The rotor shaft of a servomotor turns at up to 4,000 rpm and carries 2.8 Nm at peak. Positions run forward from the motor's rear face.

- Resolver hub: bore 9.525 mm, from -29.5 to 0, set screw at -27.25.
- Locating bearing: 10 mm bore, 6.5 to 14.5, held both ways.
- Brake: put on from the rear; fixed rings from 16 to 37.7, of 14 mm bore, flared at 45 degrees over the last 2.5. Its disc, with a 15 mm square hole, floats between 38.5 and 41.7 and takes 1.3 Nm.
- Magnets: 19 mm inside diameter with 0.05 mm of adhesive, 64 to 124.
- Floating bearing: 12 mm bore, 139 to 147, against a shoulder behind it.
- Gear hub: 9 mm bore, clamped, from 153; the shaft must end at 170.

600 shafts are needed a year.

All seats must run true to each other, so the shaft has 60 degree centres at both ends and its journals are ground between them. C45 is enough: at the thinnest part in the torque's path, the 8.99 mm gear journal, the peak stress is 16 x 2,800 / (π x 8.99³) = 20 MPa.

The seats step up from both ends towards the 18.9 mm magnet core, so each bearing slides on from its own end. A circlip groove of 9.6 mm and a shoulder at 14.5 mm hold the locating bearing.

The brake's square is milled from an 18.9 mm round to 14.96 mm across flats, which lets the disc slide with 0.04 mm of play. A 2.5 mm chamfer leads the disc on. Behind the square the shaft is 13 mm thick and clears the brake's 14 mm bores by 0.5 mm all round.

The model, in FreeCAD:

```python
"""Shaft."""

import math
import FreeCAD as App
import Part
from FreeCAD import Vector

SEAT_GRIP = 0.005  # k5 journal in a bearing
CENTRE_D = 3  # 60 degree centre holes of the motor shaft
CENTRE_DEPTH = CENTRE_D / 2 / math.tan(math.radians(30))
MOTOR_PILOT_L = 2.5
SHIELD_L = 13
HOUSING_L, FLANGE_T, SPIGOT_L = 129, 8, 3
LAMINATION_T = 0.5
LAMINATIONS = 120
STACK_L = LAMINATIONS * LAMINATION_T
CORE_D = 18.9
REAR_BEARING, FRONT_BEARING = (10, 26, 8), (12, 28, 8)  # 6000, 6001
REAR_CLIP = dict(groove=9.6, lug=3.3, back=1.8, hole=1.5, wide=3, gap=2.4)  # DIN 471 10 x 1
CLIP_SLOT = 1.1
MOTOR_SHAFT_D, MOTOR_SHAFT_L, SHOULDER_D, WAIST_D = 9, 20, 15, 13
YOKE_L = 18
YOKE_SPIGOT = 1.5
BRAKE_GAP = 0.2
ARMATURE_T = 3.5
DISC_T = 3
LINING_T = 1
SQUARE = 15
SQUARE_LEAD = 2.5
BRAKE_PLAY = 0.04
SPACER_L = BRAKE_GAP + ARMATURE_T + DISC_T + 2 * LINING_T  # the brake's gap, armature, disc and two linings, end to end
RESOLVER_L = 25
HUB_L = 4.5
HUB_BORE = 9.525
SHAFT_SUNK = 0.8
Y_SHAFT = -RESOLVER_L - HUB_L + SHAFT_SUNK
Y_YOKE = SHIELD_L + SPIGOT_L
Y_REAR_BEARING = Y_YOKE - YOKE_SPIGOT - REAR_BEARING[2]
Y_ARMATURE = Y_YOKE + YOKE_L + BRAKE_GAP
Y_DISC = Y_ARMATURE + ARMATURE_T + LINING_T
Y_PLATE = Y_YOKE + YOKE_L + SPACER_L
Y_SQUARE, Y_SQUARE_END = Y_DISC - SQUARE_LEAD, Y_PLATE
Y_STACK = 64
Y_FRONT = SHIELD_L + HOUSING_L
Y_FRONT_BEARING = Y_FRONT - SPIGOT_L
Y_FACE = Y_FRONT + FLANGE_T
Y_SUN = Y_FACE + MOTOR_PILOT_L + 0.5


def chamfered(corners):
    """The points (radius, 0, z) of a turned section, with its chamfers cut."""
    plain = [Vector(c[0] / 2, 0, c[1]) for c in corners]
    points = []
    for k, (corner, here) in enumerate(zip(corners, plain)):
        points += [here + (plain[n % len(plain)] - here).normalize() * corner[2] for n in (k - 1, k + 1)] if corner[2:] else [here]
    return points


def half_section(corners):
    points = chamfered(corners)
    return Part.Face(Part.makePolygon(points + points[:1]))


RESOLVER_JOURNAL, REAR_JOURNAL, FRONT_JOURNAL = HUB_BORE - 0.015, REAR_BEARING[0] + SEAT_GRIP, FRONT_BEARING[0] + SEAT_GRIP
SUN_JOURNAL, SHAFT_SQUARE = MOTOR_SHAFT_D - 0.01, SQUARE - BRAKE_PLAY
Y_ABUTMENT, Y_SHAFT_STEP, Y_SHAFT_END = Y_YOKE - YOKE_SPIGOT, Y_SUN - 1, Y_FACE + MOTOR_SHAFT_L
SHAFT = [  # z counts from the motor's rear face
    (RESOLVER_JOURNAL, Y_SHAFT, 0.3), (RESOLVER_JOURNAL, 0), (REAR_JOURNAL, 1), (REAR_JOURNAL, Y_REAR_BEARING - CLIP_SLOT),
    (REAR_CLIP["groove"], Y_REAR_BEARING - CLIP_SLOT), (REAR_CLIP["groove"], Y_REAR_BEARING), (REAR_JOURNAL, Y_REAR_BEARING),
    (REAR_JOURNAL, Y_ABUTMENT), (WAIST_D, Y_ABUTMENT, 0.3), (WAIST_D, Y_SQUARE), (CORE_D, Y_SQUARE, SQUARE_LEAD), (CORE_D, Y_SQUARE_END),
    (WAIST_D, Y_SQUARE_END), (WAIST_D, Y_STACK - 1), (CORE_D, Y_STACK - 1), (CORE_D, Y_STACK + STACK_L + 1, 0.5),
    (SHOULDER_D, Y_STACK + STACK_L + 1), (SHOULDER_D, Y_FRONT_BEARING, 0.3), (FRONT_JOURNAL, Y_FRONT_BEARING), (FRONT_JOURNAL, Y_SHAFT_STEP, 0.5),
    (SUN_JOURNAL, Y_SHAFT_STEP), (SUN_JOURNAL, Y_SHAFT_END, 0.5), (CENTRE_D, Y_SHAFT_END), (0, Y_SHAFT_END - CENTRE_DEPTH),
    (0, Y_SHAFT + CENTRE_DEPTH), (CENTRE_D, Y_SHAFT),
]

shaft = half_section(SHAFT).revolve(Vector(0, 0, 0), Vector(0, 0, 1), 360)

# the square that the brake disc slides on
square_l = Y_SQUARE_END - Y_SQUARE
around = Part.makeCylinder(CORE_D, square_l, Vector(0, 0, Y_SQUARE))
square = Part.makeBox(SHAFT_SQUARE, SHAFT_SQUARE, square_l, Vector(-SHAFT_SQUARE / 2, -SHAFT_SQUARE / 2, Y_SQUARE))

result = shaft.cut(around.cut(square))
Part.show(result)
```
